This sliding piece snaps a breaker of up to 0.8 kg onto the lower lip of a 35 mm DIN rail. Heights are from the rail's centreline, depths forward from the case back, sideways from the cam shaft.

- Rail lip: edge at −17.5 mm, back face 5.0 mm deep.
- Guide in the case: a channel 19.6 mm wide at its mouth, from 2.4 to 5.1 mm deep, open to the back through a slot 15.5 mm wide. Above −24.5 mm it opens 16.7 mm to the right.
- Cam: 8 mm round, on a shaft at −35.5 mm, eccentric by 1.3 mm, pointing up when locked. Half a turn must free the rail.
- Spring: 4 mm outside, 3 mm inside, 14.3 mm to the right. It stands on the case at −36 mm, is 15 mm long when locked, and pushes up with 5.4 N.
- It must snap over the lip by itself, giving way by 3 mm.
- 100,000 pieces a year.

Acetal slides dry against the case and the rail. The spring gives only 5.4 N, but a hand that pushes the toggle up with some 20 N, 75 mm in front of the rail, tilts the case about the rail's upper edge. The nose, 34 mm below that edge, then pulls on the lip with 20 × 75 / 34 = 44 N. It stands up to 8 mm beyond the guide's back lips, so the catch bends with 44 × 8 = 352 Nmm. Even the two walls beside the cam's window, 1.8 × 3.8 mm each, would carry that alone at 352 / (2 × 1.8 × 3.8² / 6) = 41 MPa, and acetal yields at about 65 MPa. So the catch is one injection moulding 3.8 mm thick.

Its nose reaches 2 mm behind the rail's lip. The cam draws it back by 2 × 1.3 = 2.6 mm, so 0.6 mm is left clear. A ramp on the back edge of the nose, 2.3 mm long, turns the push onto the rail into sliding.

The cam works in a window 11.4 mm wide, enough for its 10.6 mm sweep. The window is 11 mm long: 8 mm of cam and 3 mm for the snap. Flanges 18.6 mm wide run in the channel and overlap its back lips by about 1.5 mm, so the catch cannot fall out. The nose extends sideways to carry a 2.6 mm peg inside the spring. The parting line runs through the peg's axis.

CAD program (OpenSCAD, mm):

```openscad
// Rail catch.

$fn = 96;

DRAFT = 0.6;
RAIL_W = 35;
RAIL_GRIP = 2;
LOCK_Y = -35.5;
CAM_R = 4;
CAM_THROW = 1.3;
CATCH_Z = [0.9, 2.8, 4.7];
CATCH_W = 15;
CATCH_STROKE = 3;
CATCH_SPRING_X = 14.3;
CATCH_SPRING_Y = [-36, -21];
eps = 0.01;

back = CATCH_Z[0];
middle = CATCH_Z[1];
front = CATCH_Z[2];
tip = RAIL_GRIP - RAIL_W / 2;
cam = LOCK_Y + CAM_THROW;

function span(size, middle = 0) = [middle - size / 2, middle + size / 2];

function oblong(a, b, z, inset) = [
    [a[0] + inset, b[0] + inset, z],
    [a[1] - inset, b[0] + inset, z],
    [a[1] - inset, b[1] - inset, z],
    [a[0] + inset, b[1] - inset, z]
];

// A drafted block from depth z[0] to z[1], narrowing with the mould's draft.
module block(x, y, z) {
    inset = abs(z[1] - z[0]) * tan(DRAFT);
    up = z[1] > z[0];
    polyhedron(
        points = concat(
            oblong(x, y, min(z), up ? 0 : inset),
            oblong(x, y, max(z), up ? inset : 0)
        ),
        faces = [
            [0, 1, 2, 3], [7, 6, 5, 4],
            [4, 5, 1, 0], [5, 6, 2, 1], [6, 7, 3, 2], [7, 4, 0, 3]
        ]
    );
}

// A side profile of [y, z] points from x[0] to x[1].
module prism(points, x) {
    translate([x[0], 0, 0])
        rotate([90, 0, 90])
            linear_extrude(height = x[1] - x[0])
                polygon(points);
}

// A round along y.
module upright(x, z, d, y) {
    translate([x, y[0], z])
        rotate([-90, 0, 0])
            cylinder(d = d, h = y[1] - y[0]);
}

module catch() {
    difference() {
        union() {
            for (z = [back, front]) {
                block([-CATCH_W / 2, CATCH_W / 2], [-42, tip], [middle, z]);
                block([-CATCH_W / 2, CATCH_SPRING_X + 2], [CATCH_SPRING_Y[1], tip], [middle, z]);
            }
            block(span(CATCH_W + 3.6), [-42, -22], [middle, front]);
        }
        // lead-in, its slope carried on past both faces
        prism([
            [tip + 2.3 * eps, front - 0.8 + 3 * eps],
            [tip + 2.3 * eps, back - 3 * eps],
            [tip - 2.3 - 2.3 * eps, back - 3 * eps]
        ], span(40));
        block(span(11.4), [cam - CAM_R, cam + CAM_R + CATCH_STROKE], [front + eps, back - eps]);
    }
    upright(CATCH_SPRING_X, middle, 2.6, [CATCH_SPRING_Y[1] - 9, CATCH_SPRING_Y[1] + 1]);
}

catch();
```
